Four identical bushes hold the ends of two small axes in a servo's plastic gearbox. Two of them carry a fixed pin, the other two a turning shaft.

- Seat: a moulded pocket, 3.2 ±0.035 mm in diameter and 1.7 mm deep, in a boss at least 5.6 mm across. Heights count from the boss's face.
- Fixed pin: 2 mm, ground just under size, with its full diameter ending at least 1.2 mm inside the pocket; it must slip in by hand. Up to 141 N sideways.
- Turning shaft: 1.99 mm, hardened and ground, 1,170 rpm in grease, up to 62 N at stall.
- A metal gear end faces each boss and may rub; it must not touch the plastic. It stands 0.4 to 0.45 mm from the boss.
- 80,000 a year, fitted with a hand press.

One size serves both axes because the pin and the shaft differ by so little. A bore of 2.01 mm lets the pin slip in and gives the shaft 0.02 mm of play. Hard-drawn phosphor bronze runs well against hardened steel in grease, and the shape is quick bar work: turned and reamed.

The body is 1.6 mm long, just short of the pocket's floor. Its outside measures 3.23 mm, a press of 0.03 mm at the nominal seat. In the widest seat that press is gone, but the gear facing the bush is too close for it to leave.

A flange 4.2 mm across and 0.3 mm thick takes the gear's rubbing and sets its height. It also lengthens the bore, so that the fixed pin bears over 1.3 mm past the lead-in, and 141 N gives 141 / (2 x 1.3) = 54 MPa.

CAD program (build123d, mm):

```python
"""Pin bush."""

from build123d import *

LEAD_IN = 0.3
PRESS = 0.03
GEAR_CHAMFER = 0.15
PIN_D = 2
BUSH_D, BUSH_L, BUSH_FLANGE_D, BUSH_FLANGE_T = 3.2, 1.6, 4.2, 0.3
BUSH_BORE = PIN_D + 0.01
BUSH_LEAD_IN = 0.2


def turned(points):
    """Half section (radius, z) of a round piece."""
    with BuildSketch(Plane.XZ, mode=Mode.PRIVATE) as section:
        Polygon(*points, align=None)
    return section.sketch


def bore_section(d, start, end, lead_in):
    """A through bore with a lead-in at each end."""
    r = d / 2
    return [(0, start), (r + lead_in, start), (r, start + lead_in), (r, end - lead_in), (r + lead_in, end), (0, end)]


BUSH_OUTLINE = [(BUSH_FLANGE_D / 2, -BUSH_FLANGE_T), (BUSH_FLANGE_D / 2, 0), ((BUSH_D + PRESS) / 2, 0),
                ((BUSH_D + PRESS) / 2, BUSH_L - LEAD_IN), ((BUSH_D + PRESS) / 2 - GEAR_CHAMFER, BUSH_L)]

with BuildPart() as bush:
    revolve(turned([(0, -BUSH_FLANGE_T), *BUSH_OUTLINE, (0, BUSH_L)]), Axis.Z)
    revolve(turned(bore_section(BUSH_BORE, -BUSH_FLANGE_T, BUSH_L, BUSH_LEAD_IN)), Axis.Z, mode=Mode.SUBTRACT)

result = bush.part
```
